Under the sheet floor of a tape robot's picker, a hub holds the outer ring of the turntable's ball bearing (25 x 32 x 4 mm, outer ring 28.6 mm inside) against the floor. The floor's underside is z = 0, and the carriage's plate lies at z = -5. Three M3 studs, at 90, 210 and 330 degrees on a 22 mm radius, reach down to z = -4 and take standard nuts, 5.5 mm across flats and 2.4 mm high. Pulling a cartridge tilts the joint with about 0.5 N m. The hub's rim also serves as the drum for a flat cable 4.5 mm wide, which needs a diameter of 55 mm. 3,000 a year.

The bearing seat must be round and square to the floor, so this is a turned part, in aluminium from thick tube. The mill then drills the stud holes and sinks the pockets.

Height decides the rest. The seat takes the ring's 4 mm, and below it a 0.7 mm lip, open to 30.02 mm, holds the ring up by 1 mm all round without touching the inner ring. That makes 4.7 mm and leaves 0.3 mm over the carriage. The tilt puts roughly 500/32 = 16 N on the lip's edge, which is little.

Nuts under the hub would hit the carriage. They lie in 8.5 mm pockets that leave 1.6 mm of metal under the floor, so nut and stud end 0.7 mm inside the hub. The pockets keep 1.7 mm to the bearing and 1.25 mm to the rim.

The seat is 32.02 mm, for retaining compound. The plain 55 mm rim is the cable's drum.

The part in OpenSCAD (millimetres):

```openscad
// Hub. Holds the outer ring against the picker's floor, which is z = 0. Its rim is the drum of the flat cable, and its nuts lie in pockets

$fn = 180;

RING_OUTSIDE = 32;
RING_WIDE = 4;
BOND = 0.02;  // play of a seat that is set with retaining compound
HUB_D = 55;
HUB_FLANGE = 1.6;
HUB_LIP = 0.7;
HUB_STUD_R = 22;
HUB_HOLE = 3.2;
HUB_POCKET = 8.5;

bore = (RING_OUTSIDE + BOND) / 2;
under = -RING_WIDE - HUB_LIP;
eps = 0.01;

module hub() {
    difference() {
        rotate_extrude()
            polygon([
                [bore + 0.3, 0],
                [HUB_D / 2, 0],
                [HUB_D / 2, under],
                [bore - 1, under],
                [bore - 1, -RING_WIDE],
                [bore, -RING_WIDE],
                [bore, -0.3]
            ]);

        for (k = [0 : 2])
            rotate([0, 0, 90 + 120 * k])
                translate([HUB_STUD_R, 0, 0]) {
                    translate([0, 0, under - eps])
                        cylinder(d = HUB_POCKET, h = -HUB_FLANGE - under + eps);
                    translate([0, 0, -HUB_FLANGE - eps])
                        cylinder(d = HUB_HOLE, h = HUB_FLANGE + 2 * eps);
                }
    }
}

hub();
```
